Two parallel arms carry the suction shroud of a hull-cleaning robot. Behind their pivots they must be joined, so that they swing as one.

- The arms' inner faces are 135.6 mm apart.
- Each arm is 10 mm thick and has a 6.6 mm hole, 32 mm behind its pivot, where the tie belongs.
- Outside each arm a 10 mm round screw head serves as the travel stop. When the robot is lifted off the hull, gas struts and shroud push each head against its stop with about 2.5 kN, across the tie.
- The joint must stay tight, or the heads will work loose.
- Wet, salty surroundings; 200 ties a year.

A tight joint at both ends matters more here than strength along the tie. It is a length of round 6061 bar, 135.6 mm long, faced square at both ends so that it sets the arms' distance. Each end is tapped M6, 12 mm deep. A 20 mm screw through the arm gets 10 mm of thread, and its head is the stop.

The diameter follows from the clamping. A stainless M6 of class 80 pulls with about 8.4 kN. On a 16 mm bar with 0.5 mm chamfers, the face round the arm's hole is 142 mm², so the pressure is 59 MPa. A 10 mm bar would leave 29 mm² and about 290 MPa; the aluminium would yield and the screw would lose its tension.

Clamping alone does not keep the screws tight. At a friction of 0.15, 8.4 kN holds 1.26 kN under the head and as much at the tie's face, 2.5 kN together: no more than the push on the stop. The head can shift a little in the 6.6 mm hole each time the robot is lifted, so both screws must be set with threadlocker, which keeps them from turning loose.

Stock bar needs no turning along its length, only the two ends.

The model, in FreeCAD:

```python
"""Arm tie."""

import FreeCAD as App
import Part
from FreeCAD import Vector

END_PLAY = 0.2
PITCH = {3: 0.5, 4: 0.7, 5: 0.8, 6: 1, 8: 1.25, 10: 1.5, 12: 1.75, 16: 2}  # ISO coarse threads
CORE = {3: 2.5, 4: 3.3, 5: 4.2, 6: 5, 8: 6.8, 10: 8.5, 12: 10.2, 16: 14}
CHEEK_X = 79
ARM_T = 10
ARM_GAP = 1
TIE_D = 16
TIE_TAP = 12
ARM_X = CHEEK_X - ARM_GAP - END_PLAY - ARM_T / 2


def holes(shape, places, d, depth):
    """Plain holes that run against each place's way."""
    for point, way in places:
        shape = shape.cut(Part.makeCylinder(d / 2, depth, point, -way))
    return shape


def core_depth(depth, pitch):
    return round(depth + 2 * pitch, 1)


def tapped(shape, places, size, depth):
    """Blind threads, with the tap drill's hole beyond them."""
    shape = holes(shape, places, size, depth)
    return holes(shape, places, CORE[size], core_depth(depth, PITCH[size]))


TIE_END = ARM_X - ARM_T / 2

tie = Part.makeCylinder(TIE_D / 2, 2 * TIE_END, Vector(0, 0, -TIE_END))
tie = tie.makeChamfer(0.5, [e for e in tie.Edges if isinstance(e.Curve, Part.Circle)])
tie = tapped(tie, [(Vector(0, 0, way * TIE_END), Vector(0, 0, way)) for way in (-1, 1)], 6, TIE_TAP)

result = tie
Part.show(result)
```
